People steer and push a warehouse robot by a crosswise steel tube, and this part is what each hand holds. The tube is 22 mm across and open at its end; measured from that end, 121 mm are free before the neighbouring sleeve begins, and on the other side 125 mm before the switch. The part must cover the sharp tube end, may add no more than 10 mm to the bar's length, and must stay put without tools or glue under an ordinary pull, while the hand must not slide onto the switch. Clean indoor air, bare or gloved hands, 1,600 pieces a year.

Rubber that is slightly too small for the tube holds itself. The bore is 21.5 mm on a 22 mm bar, a stretch of just over 2%: enough to grip, and still possible to push on by hand. EPDM is pressed in a mould round a core pin that forms the bore.

Outside, the grip is 30 mm across, which leaves a wall of about 4 mm. It is 125 mm long, and the last 4 mm are a closed end that covers the tube's edge and adds only that much to the bar. Air in the bore escapes through a 2 mm hole in the middle of the closed end, which the core pin's tip forms. Without this vent only the first grip's air could escape, through the open tube. That grip would shut the tube, and the second would press its own 44 cm³ of air into the tube's 73 cm³ (14 mm bore, 472 mm long): about 0.6 bar, which would push the grip back with some 22 N. The outer rim is rounded to 6 mm for the palm.

At the inner end a collar rises to 34 mm and stops the hand before it reaches the switch. A shallow groove 10 mm from the outer end sets off the end cap; it is there for looks.

The part in CadQuery (millimetres):

```python
"""Grip. Its inner end, with the collar, lies at z = 0; the tube's end, from which the brief measures, lies at z = 121."""

import cadquery as cq

BAR_D = 22
GRIP_D = 30
GRIP_L = 125
GRIP_SEAM, GRIP_SEAM_R = GRIP_L - 10, 0.7  # a groove sets off the grip's end cap
GRIP_BORE = BAR_D - 0.5
VENT_D = 2  # lets the air out of the bore as the grip is pushed on


def turned(profile):
    """Revolves (diameter, height) points about the z axis."""
    points = [(d / 2, z) for d, z in profile]
    return cq.Workplane("XZ").polyline(points).close().revolve(360, (0, 0, 0), (0, 1, 0))


grip = turned([(GRIP_BORE, 0), (GRIP_D + 4, 0), (GRIP_D + 4, 3), (GRIP_D, 6), (GRIP_D, GRIP_L), (VENT_D, GRIP_L), (VENT_D, GRIP_L - 4), (GRIP_BORE, GRIP_L - 4)])
grip = grip.edges(cq.selectors.NearestToPointSelector((0, 0, 3))).fillet(1)
grip = grip.edges(cq.selectors.NearestToPointSelector((0, 0, 6))).fillet(2)
grip = grip.faces(">Z").edges(cq.selectors.RadiusNthSelector(-1)).fillet(6)

seam = (
    cq.Workplane("XZ")
    .moveTo(GRIP_D / 2 + 0.2, GRIP_SEAM)
    .circle(GRIP_SEAM_R)
    .revolve(360, (0, 0, 0), (0, 1, 0))
)

result = grip.cut(seam)
```
